- Pushes the lowest foam disc of a stack forward into a toy's launch rollers, then returns for the next.
- Datum: stack axis, track floor z 0, pusher drawn right back; y back (mm).
- Discs: Ø35, 3 thick, in a Ø36.6 bore. The second disc must ride over the pusher.
- Track: side walls at x ±8.25, rounded 0.5 at their feet, ending at y 39; ribs above at z 2.65.
- Cam: radius 12.5, turning 7.5 off its axis at (0, 3), from z −9.6 to −7.3. It draws the pusher back 15. Its gear wheel, Ø45.8, lies right below it, with its top at z −9.6.
- Slot in the floor of the spring's trough: 3.0 wide, y 7.4 to 26.2.
- Spring: Ø4.6, axis z −2.5, front end at y 25.8, in a trough 5.2 wide with its floor at z −5.0; 1.8 N back, 0.7 N forward.
- 57 strokes a minute; 100,000 a year.

It slides in a plastic track and rubs on a cam nearly once a second, so I take acetal, injection moulded in one piece with its follower.

The plate is 16 mm wide, 0.25 mm clear of each wall, and its top is at z 2.4. That is 0.6 mm below the second disc, so the plate slips under it even when the lowest disc is thin. The lower edges are bevelled by 0.5 mm to pass the rounded feet of the walls. The nose is hollowed to 35.2 mm, to fit the disc's edge instead of denting it. Drawn back, it lies 0.8 mm outside the bore, so the next disc can drop.

Below hangs a block 4.6 mm wide, which the spring presses on. From it the follower, about 2.6 mm thick, goes down through the slot to z −9.1, beside the cam. With 1.8 N at its tip, 4.4 mm below the block, it bends at about 4 MPa, which acetal bears easily.

The model, in CadQuery:

```python
"""Pusher, drawn right back. The track's floor, z 0 in the brief, is at z 203 here."""

import math
import cadquery as cq

DRAFT = 1.0  # degrees on walls
PIN_DRAFT = 0.6  # degrees on bosses and ribs
ROOT_R = 0.5
DISC_D = 35
DISC_T = 3
TRACK_Z = 203
STROKE, PUSHER_HALF, PUSHER_END, NOSE_BACK = 15, 8, 40, 1.5  # drawn back, the pusher's nose lies 0.8 outside the magazine's bore
CAM_AT, CAM_R, FOLLOWER_D = (0, 3), 12.5, 2.6  # an eccentric of half the stroke
FOLLOWER_Y = CAM_AT[1] + STROKE / 2 + CAM_R + FOLLOWER_D / 2  # with the pusher drawn right back
CAM_FACE = 193.4

PUSHER_LOW, PUSHER_BEVEL = TRACK_Z + 0.05, ROOT_R  # its lower edges clear the roots of its guides
PUSHER_TOP = TRACK_Z + DISC_T - 0.6  # passes under the second disc, even over a thin one
FEED_SPRING = dict(outer=4.6)
SPRING_Y = FOLLOWER_Y + FOLLOWER_D / 2 + 0.2
TROUGH_HALF = FEED_SPRING["outer"] / 2 + 0.3
TROUGH_LOW = TRACK_Z - FEED_SPRING["outer"] - 0.4


def tapered_block(y0, y1, half, start, end, draft):
    """A block across x = 0, full size at start and narrowing by draft toward end."""
    direction = (0, 0, 1 if end > start else -1)
    plane = cq.Plane(origin=(0, (y0 + y1) / 2, start), xDir=(1, 0, 0), normal=direction)
    return cq.Workplane(plane).rect(2 * half, y1 - y0).extrude(abs(end - start), taper=draft)


def make_pusher():
    seat = TROUGH_HALF - 0.3
    widest = PUSHER_LOW + PUSHER_BEVEL
    body = tapered_block(12, PUSHER_END, PUSHER_HALF, widest, PUSHER_TOP, DRAFT).union(
        tapered_block(12, PUSHER_END, PUSHER_HALF, widest, PUSHER_LOW, 45)
    )

    # the nose fits the disc
    disc = cq.Workplane("XY", origin=(0, NOSE_BACK, 200)).circle((DISC_D + 0.2) / 2).extrude(10)

    # the spring's seat
    spring_seat = tapered_block(FOLLOWER_Y - 0.6, SPRING_Y, seat, TRACK_Z + 0.5, TROUGH_LOW + 0.3, PIN_DRAFT)

    # follower
    start, end = CAM_FACE + 0.5, TRACK_Z + 0.5
    tip_r = (FOLLOWER_D - 0.04) / 2
    root_r = tip_r + (end - start) * math.tan(math.radians(PIN_DRAFT))
    follower = (
        cq.Workplane("XZ", origin=(0, FOLLOWER_Y, 0))
        .polyline([(0, start), (tip_r, start), (root_r, end), (0, end)])
        .close()
        .revolve(360, (0, 0, 0), (0, 1, 0))
    )

    return body.cut(disc).union(spring_seat).union(follower)


result = make_pusher()
```
